Each wheel of a skid-steered indoor robot has its own axle, so 200 are needed a year. From the axle's inner end, a coupling flange with an 8 mm bore covers the first 13.5 mm and has a 3 mm cross hole at 8.5 mm. Two ball bearings, 8 mm in bore and 7 mm wide, are centred at 39.5 and 108.5 mm and are slid on. Between them, collars at 43 to 51 and 97 to 105 mm take the thrust. The wheel's hub covers 122.5 to 145 mm, with a 3 mm cross hole at 137 mm and an M5 set bolt at 130 mm, on the same side. The wheel's 122 mm tread is centred at 166.5 mm. It carries 85 N, takes as much again sideways in a turn, and is driven with up to 7.8 N m.

The wheel hangs outside the bearings, so bending at the outer one decides. Weight gives 85 x 58 = 4.9 N m and side scrub 85 x 61 = 5.2 N m. Together they make about 200 MPa in an 8 mm shaft, and it reverses with every turn. A 6 mm shaft would see nearly 480 MPa. I choose 42CrMo4 for its fatigue strength. Torque adds 78 MPa of shear in the plain section.

The shaft is one plain diameter, ground to 7.98 mm, so that bearings, flange and hub all slide on by hand. It is 145 mm long with 0.5 mm chamfers.

The collars do the work of shoulders, so no step notches the shaft. Two 3 mm cross holes carry the drive. The outer one lies 8 mm from the end, where the hub's bore has already taken much of the bending. A shallow flat, 9 mm long, gives the set bolt a face to press on and keeps its burr off the bore.

The model, in CadQuery:

```python
"""Wheel shaft."""

import cadquery as cq

LEAD_IN = 0.5
WHEEL_X = 349
SHAFT_D, SHAFT_X, SHAFT_L, SHAFT_FLAT, FLAT_L = 8, 205, 145, 3.5, 9
SHAFT_PLAY = 0.02  # it slides through the 608 bearings' bores
MOTOR_HUB_X = 194
MOTOR_HUB_L = 10
COUPLING_GAP = 1
COUPLING_X = MOTOR_HUB_X + MOTOR_HUB_L + COUPLING_GAP
CROSS_PIN_D, CROSS_PIN_AT = 3, 8.5  # DIN 1481 spring pin through flange and shaft
HUB_PIN_AT = 7
HUB_SCREW_AT = 14
SHAFT_PINS_AT, SHAFT_FLAT_AT = (COUPLING_X + CROSS_PIN_AT - SHAFT_X, WHEEL_X - HUB_PIN_AT - SHAFT_X), WHEEL_X - HUB_SCREW_AT - SHAFT_X

flat = (
    cq.Workplane("XY")
    .box(1, SHAFT_D, FLAT_L, centered=(False, True, True))
    .translate((SHAFT_FLAT, 0, SHAFT_FLAT_AT))
)
pins = (
    cq.Workplane("YZ")
    .pushPoints([(0, z) for z in SHAFT_PINS_AT])
    .circle(CROSS_PIN_D / 2)
    .extrude(SHAFT_D, both=True)
)

shaft = (
    cq.Workplane("XY")
    .circle((SHAFT_D - SHAFT_PLAY) / 2)
    .extrude(SHAFT_L)
    .edges("%CIRCLE")
    .chamfer(LEAD_IN)
    .cut(flat)
    .cut(pins)
)

result = shaft
```
